Covering the front of a power module, this plate leaves openings for air, lamps and a release tool. Datums are the module's centreline and underside.

It fits between two posts 100 mm apart, 41.5 mm high, its outer face 4.6 mm ahead of a 1.8 mm back plate. That plate has four openings, free from 45.7 to 50 mm either side; their outer edges lie 18.25 mm above and below mid-height. Ledges 1.5 mm thick, flush with the posts' tops and bottoms, reach 0.9 mm ahead of that plate, and the face plate seats on them. The back plate's air hole, 36.6 mm across, is 25.5 mm left at mid-height. A wire guard stands in front of it, with fixing eyes on the diagonals. The guard's dome, 34.4 mm across, passes through the face plate and ends 5 mm ahead of its outer face. Light guides of 2.5 x 2.3 mm end at 9.5, 13 and 16.5 mm up on the centreline. A screwdriver 2.5 mm wide must reach latches 47.3 mm either side, 34.4 mm up. The face plate goes on from the front, without tools, and must not feed a flame. Yearly need: 30,000.

Since it goes on without tools, the plate snaps in. Four hooks, 3 mm wide and 1 mm thick, pass through the openings, and their barbs lap the edges by 0.4 mm. Over about 5.2 mm of length that strains them by 1.5 × 1 × 0.4/5.2² = 2.2%. PC-ABS V0 should take this for a few fittings, not for regular removal.

The plate is injection moulded with 1.5 mm walls and flanges along top and bottom. At 99.7 mm wide it leaves a 0.15 mm seam at each post. Slides in the mould form the barbs.

The inlet is 38.4 mm across, wider than the air hole behind it, so it doesn't choke it. A collar behind it guides the air and is cut away on the diagonals for the guard's eyes. The tool windows are 3 x 3.8 mm, and each lamp window is 0.2 to 0.3 mm larger than its light guide.

The model, in FreeCAD:

```python
"""Face plate."""

import math

import FreeCAD as App
import Part
from FreeCAD import Vector

WIDTH = 109
HEIGHT = 41.5
MID, DRAFT, SIDES = HEIGHT / 2, 1, (-1, 1)
FAN_X = -25.5
FAN = 40
FACE_Y, SEAM_Y, WALL, POST_X, SEAM, SEAM_EDGE = -5.5, -1.8, 1.5, 50, 0.15, 0.25
PLATE_Y = 0.9
INLET_D, WINDOW, WINDOW_AT = 38.4, (3, 3.8), (47.3, 34.4)
LAMP_Z = (9.5, 13, 16.5)
LAMP = (2.5, 2.3)
SNAP_X = 47.6
SNAP_W = 3
SNAP_Z = 18.15
SNAP_T = 1
BARB = 0.5
BARB_Y = PLATE_Y + 0.1


def across(y, width, height, x=0, z=MID):
    """An upright rectangular wire at y, centred on x and z."""
    w, h = width / 2, height / 2
    corners = [(-w, -h), (w, -h), (w, h), (-w, h), (-w, -h)]
    return Part.makePolygon([Vector(x + dx, y, z + dz) for dx, dz in corners])


def inlet():
    depth = SEAM_Y - FACE_Y
    radius = INLET_D / 2
    return Part.makeCone(
        radius,
        radius - depth * math.tan(math.radians(2 * DRAFT)),
        depth,
        Vector(FAN_X, FACE_Y, MID),
        Vector(0, 1, 0),
    )


def opening(x, z, width, height):
    """A cutter through the front wall, with rounded corners."""
    block = Part.Face(across(back, width, height, x, z)).extrude(Vector(0, -WALL, 0))
    corners = [
        e for e in block.Edges if abs(e.Vertexes[0].Y - e.Vertexes[-1].Y) > WALL / 2
    ]
    return block.makeFillet(0.3, corners)


def edges_at(shape, y):
    """The edges of shape that lie wholly at y."""
    return [e for e in shape.Edges if all(abs(v.Y - y) < 1e-4 for v in e.Vertexes)]


back, half = FACE_Y + WALL, POST_X - SEAM
depth = SEAM_Y - FACE_Y
inset = depth * math.tan(math.radians(DRAFT))

plate = Part.makeLoft(
    [
        across(SEAM_Y, 2 * half, HEIGHT),
        across(FACE_Y, 2 * (half - inset), HEIGHT - 2 * inset),
    ],
    True,
    True,
)
plate = plate.makeFillet(0.4, edges_at(plate, FACE_Y))
long_edges = [
    e for e in edges_at(plate, SEAM_Y) if abs(e.CenterOfMass.z - MID) > HEIGHT / 4
]
plate = plate.makeChamfer(SEAM_EDGE, long_edges)
plate = plate.cut(
    Part.Face(across(SEAM_Y, 2 * WIDTH, HEIGHT - 2 * WALL)).extrude(
        Vector(0, back - SEAM_Y, 0)
    )
)

# inlet collar, open where the guard's eyes pass
collar_h = SEAM_Y - SEAM_EDGE - back
collar = Part.makeCylinder(
    INLET_D / 2 + 1.2, collar_h, Vector(FAN_X, back, MID), Vector(0, 1, 0)
)
for angle in (45, -45):
    gap = Part.Face(across(back, 2 * FAN, 14, FAN_X)).extrude(Vector(0, collar_h, 0))
    collar = collar.cut(gap.rotated(Vector(FAN_X, 0, MID), Vector(0, 1, 0), angle))
plate = plate.fuse(collar).cut(inlet())

windows = [opening(s * WINDOW_AT[0], WINDOW_AT[1], *WINDOW) for s in SIDES]
lamps = [opening(0, z, LAMP[0] + 0.3, LAMP[1] + 0.2) for z in LAMP_Z]
for cutter in windows + lamps:
    plate = plate.cut(cutter)

hook = [
    (back, -SNAP_T),
    (PLATE_Y + 1.8, -SNAP_T + 0.1),
    (PLATE_Y + 1.8, -0.3),
    (PLATE_Y + 0.5, BARB),
    (BARB_Y, BARB),
    (BARB_Y, 0),
    (back, 0),
]
for k in SIDES:  # snap hooks
    for s in SIDES:
        outline = Part.makePolygon(
            [
                Vector(s * SNAP_X - SNAP_W / 2, y, MID + k * (SNAP_Z + z))
                for y, z in hook + hook[:1]
            ]
        )
        plate = plate.fuse(Part.Face(outline).extrude(Vector(SNAP_W, 0, 0)))

result = plate.removeSplitter()
Part.show(result)
```
